On a drone, upright sleeves hold heavy canisters beside a level rail. Each sleeve hangs on a thin upright rib that is strong toward the rail but weak along it. Your part holds a pair of sleeves against pushes along the rail.

Seen from above, with the datum midway between the two sleeves' axes:
- The sleeves are 99.4 mm outside, with axes 121 mm apart.
- Round vents of 28 mm pierce the sleeves. Level with the tops of ribs and rail, three of them break each wall on the rail's side: one straight toward the rail, about 10 mm wide at that height and widening upward, and one 45° to each side of it, about 17 mm wide and narrowing upward.
- The rail is 30 mm tube, parallel to the line of sleeves, its axis 72 mm from theirs.
- The tops of ribs and rail are level, and the part can lie on both.
- The sides facing away from the rail must stay free.

Worst load: 60 N along the rail at each sleeve. All neighbours are stainless. It's outdoors and it vibrates. 120 a year.

A flat plate is stiff in exactly the direction where the ribs are weak, so 1.21 mm sheet is enough for 60 N per sleeve. It is 304 stainless, laser cut and welded to sleeves, ribs and rail.

The plate is 217 mm long and 53 mm deep. It starts 25 mm from the sleeves' axes and ends 6 mm past the rail's axis, so it lies across the top of the tube with an edge to weld.

Two round bites of 49.8 mm radius fit the sleeves with 0.1 mm to spare. Each spans about 120° of the sleeve, on the rail's side only. The vents take about 50° of that. The other 70°, some 60 mm of edge, is metal to weld, and it lies on both sides of the rib, so a push either way along the rail meets metal. The weld stops short of each vent. Behind each bite 28 mm of plate remains; the two outer tips narrow to 5 mm.

One plate for two sleeves also ties them to each other. Polishing breaks the cut edges.

The model, in CadQuery:

```python
"""Flank stay."""

import cadquery as cq

G18 = 1.21
SLIP = 0.2  # play of a piece that is pushed home and then welded
POST_R = 370
SLEEVE_BORE = 97
SLEEVE_R = SLEEVE_BORE / 2 + G18
FLANK_X = 442
FLANK_Y = (-225, -104, 104, 225)
STAY_FROM, STAY_HALF, STAY_LAP = 25, 48, 6
reach = FLANK_X - POST_R
apart = FLANK_Y[3] - FLANK_Y[2]

sleeves = (
    cq.Workplane("XY")
    .pushPoints([(0, -apart / 2), (0, apart / 2)])
    .circle(SLEEVE_R + SLIP / 2)
    .extrude(G18)
)

stay = (
    cq.Workplane("XY")
    .center((STAY_FROM + reach + STAY_LAP) / 2, 0)
    .rect(reach + STAY_LAP - STAY_FROM, apart + 2 * STAY_HALF)
    .extrude(G18)
    .edges("|Z")
    .fillet(2)
    .cut(sleeves)
)

result = stay
```
